Design the mounting pad between a bought swivel caster and the vehicle's suspension. One design must serve all four corners; that makes 800 a year.

Datum: the caster's swivel axis, with +y towards the nearer side of the vehicle.
- Below: the caster's plate, 100 mm along x by 85 mm, 5 mm thick, with holes for M8 at 80 × 60 mm.
- At the front, a 15 mm upright beam stands on the pad along y, over the axis.
- At the rear, the pad meets an upright arm whose inner face is at y = 55. A 10 mm rib on top joins the two.
- Lamp leads run close by, a little lower, and are lifted towards the pad when a cover comes off. Seen from above, the nearest run along a line 68 mm from the axis, square to a direction 29° from the x axis towards +y. This happens at either end of the pad.

The wheel brings up to 1.5 kN at the rear and 2 kN at the front, 24 mm off the swivel axis in any direction.

At the rear the pad is a bracket held along one edge, and that case sets its thickness. The load can stand 55 + 24 = 79 mm from the arm, so 1.5 kN gives 119 N m. The edge there is 72 mm long. In 10 mm plate that is 1,200 mm³ and 99 MPa, before the rib helps. S355 takes this and welds well to the suspension.

It is a laser-cut flat, 100 × 98 mm. It reaches from y = -43, just past the caster's plate, to the arm at y = 55. The four M8 threads are cut in the pad, so the caster is screwed on from below with no nuts to hold. An M8 × 14 screw leaves 9 mm in the thread.

A square outer corner would reach 70 mm towards the lamp leads, over their line, and could catch them. Cutting 14 mm off brings it back to 64 mm. Both outer corners are cut, so the same pad fits left and right.

The part in build123d (millimetres):

```python
"""Caster pad. The caster's axis is at the origin; +y points to the nearer side."""

from build123d import *

MID = 10
ROCKER_Y = 275
CASTER_Y = 220
CASTER_PAD = (98, 14)
CASTER_PLATE, CASTER_BOLTS = (100, 85, 5), (80, 60)  # EN 12532 plate
SIDES = (-1, 1)


def grid(dx, dy, centre=(0, 0)):
    return [(centre[0] + i * dx / 2, centre[1] + j * dy / 2) for i in (SIDES if dx else (0,)) for j in (SIDES if dy else (0,))]


def openings(d, places):
    with Locations(*places):
        Circle(d / 2, mode=Mode.SUBTRACT)


with BuildPart() as p:
    with BuildSketch() as s:
        with Locations((0, ROCKER_Y - CASTER_Y)):
            Rectangle(CASTER_PLATE[0], CASTER_PAD[0], align=(Align.CENTER, Align.MAX))
        chamfer(s.vertices().group_by(Axis.Y)[-1], CASTER_PAD[1])  # the lights pass here
        openings(8, grid(*CASTER_BOLTS))
    extrude(amount=MID)

result = p.part
```
